Each end of a linear motor stage needs a plate that holds the stop bumper and the top cover; that makes 1,000 a year. Take x outward from the base's end face, y from the centreline and z from the bed. The base is 84 mm wide and 57.5 mm high, with M4 threads at (±36.5, 29.5) and (±30, 8) and 3 mm dowels at (±35, 44) standing out 5 mm. The cover, 60 × 3.5 mm, has its underside at z 74, ends at x 14, and has M3 screws at x −1.5 and 9.5, y ±16. The bumper is a 20 mm rod, 36 mm long, centred at z 50, with its tip at x −24. It swells when struck and must crush 14 mm before the carriage touches the plate. The carriage's side parts pass outside y ±31, above z 59. A crash puts 7.4 kN on the bumper.

The 7.4 kN acts 20.5 mm above the upper screws. Across a plate 16 mm thick, less two 8 mm screw bores, the bending stress is 7,400 × 20.5/2,901 = 52 MPa, which 6061-T6 carries easily. At 1,000 a year I mill it from plate, with no casting tool to pay for.

A 3 mm outer pad leaves 7 mm of metal behind the bumper. Only the bumper's last 3 mm is held, glued into a 20.2 mm bore; the rest of the pocket is 27 mm wide, so the rubber can swell.

Above the base the plate narrows to a 60 mm head, which lets the carriage's sides pass. The head reaches 8.5 mm inward, so both rows of cover screws find thread and clamp the cover's end. A lip closes the cover's end with 0.3 mm of play. The dowel holes are 0.1 mm over size, for a slip fit.

The part in CadQuery (millimetres):

```python
"""End plate. x = 0 is the face that bears on the base."""

import math
import cadquery as cq

BASE_L, BASE_W, BASE_H = 910, 84, 57.5
EDGE = 0.5
END_T, PAD_T, PAD_Z, PAD_R = 16, 3, 17, 3
HEAD_REACH, HEAD_Z, STEP_R = 8.5, 60.5, 3
END_SCREWS = ((36.5, 29.5), (30, 8))
M4_BORE, END_BORE = 8, 4.6
END_DOWEL = (35, 44)
END_DOWEL_D = 3
END_DOWEL_DEPTH = 6
DOWEL_SLIP = 0.1
BUMPER_D = 20
BUMPER_Z = 50
BUMPER_IN = 12
BUMPER_PLAY = 0.2
BUMPER_SEAT, BULGE_D = 3, 27  # only its foot is held; the rest of the pocket lets it swell
COVER_L, COVER_W, COVER_T, COVER_Z, COVER_R = 938, 60, 3.5, 74, 1.5
COVER_PLAY = 0.3
COVER_SCREW_X, COVER_SCREW_Y = (453.5, 464.5), 16
COVER_TOP = COVER_Z + COVER_T
SIDES = (-1, 1)
PITCH = {3: 0.5, 4: 0.7, 6: 1, 8: 1}  # M8 is fine
CLEAR = {3: 3.4, 4: 4.5}


def drilled(d, depth):
    """A blind hole down from z = 0, with the drill's point."""
    point = d / 2 / math.tan(math.radians(59))
    return (
        cq.Workplane("XZ")
        .polyline([(0, 0), (0, -depth - point), (d / 2, -depth), (d / 2, 0)])
        .close()
        .revolve(360, (0, 0, 0), (0, 1, 0))
    )


def tap_drill_depth(m, depth):
    return depth + 2 * PITCH[m]


def tapped(m, depth):
    """A blind metric thread down from z = 0, over its core hole."""
    core = drilled(m - PITCH[m], tap_drill_depth(m, depth))
    return cq.Workplane("XY").circle(m / 2).extrude(-depth).union(core)


END_HOLES = [(s * y, z) for s in SIDES for y, z in END_SCREWS]
END_DOWELS = [(s * END_DOWEL[0], END_DOWEL[1]) for s in SIDES]
COVER_HOLES = [(x - BASE_L / 2, s * COVER_SCREW_Y) for x in COVER_SCREW_X for s in SIDES]
COVER_THREAD = 7.5


def end_outline():
    """The end plate seen along the stroke, as (y, z)."""
    half = [(BASE_W / 2, 0), (BASE_W / 2, BASE_H), (COVER_W / 2, BASE_H), (COVER_W / 2, COVER_TOP)]
    return half + [(-y, z) for y, z in reversed(half)]


plate = (
    cq.Workplane("YZ")
    .polyline(end_outline())
    .close()
    .extrude(END_T)
    .edges("|X")
    .edges("not (<Y or >Y or >Z)")
    .fillet(STEP_R)
    .edges("|X and (<Y or >Y)")
    .fillet(EDGE)
    .edges("|X and >Z")
    .fillet(COVER_R)
)

pad = (
    cq.Workplane("YZ", origin=(END_T, 0, (PAD_Z + COVER_TOP) / 2))
    .rect(COVER_W, COVER_TOP - PAD_Z)
    .extrude(PAD_T)
    .edges("|X and <Z")
    .fillet(PAD_R)
    .edges("|X and >Z")
    .fillet(COVER_R)
)

head = (
    cq.Workplane("YZ", origin=(0, 0, (HEAD_Z + COVER_Z) / 2))
    .rect(COVER_W, COVER_Z - HEAD_Z)
    .extrude(-HEAD_REACH)
)

cover_seat = (
    cq.Workplane("XY")
    .box(2 * END_T, BASE_W, 2 * COVER_T, centered=(False, True, False))
    .translate(((COVER_L - BASE_L) / 2 + COVER_PLAY - 2 * END_T, 0, COVER_Z))
)

bumper_floor = cq.Workplane("YZ", origin=(BUMPER_IN - BUMPER_SEAT, 0, BUMPER_Z))
bumper_seat = bumper_floor.circle((BUMPER_D + BUMPER_PLAY) / 2).extrude(BUMPER_SEAT)
bulge = bumper_floor.circle(BULGE_D / 2).extrude(-(BUMPER_IN + HEAD_REACH))

plate = plate.union(pad).union(head).cut(cover_seat).cut(bumper_seat).cut(bulge)

dowel_hole = drilled(END_DOWEL_D + DOWEL_SLIP, END_DOWEL_DEPTH).val()
cover_hole = tapped(3, COVER_THREAD).val()

result = (
    plate
    .copyWorkplane(cq.Workplane("YZ", origin=(END_T, 0, 0)))
    .pushPoints(END_HOLES)
    .cboreHole(CLEAR[4], M4_BORE, END_BORE, END_T)
    .copyWorkplane(cq.Workplane("ZY"))
    .pushPoints([(z, y) for y, z in END_DOWELS])
    .cutEach(lambda loc: dowel_hole.moved(loc), True)
    .copyWorkplane(cq.Workplane("XY", origin=(0, 0, COVER_Z)))
    .pushPoints(COVER_HOLES)
    .cutEach(lambda loc: cover_hole.moved(loc), True)
)
```
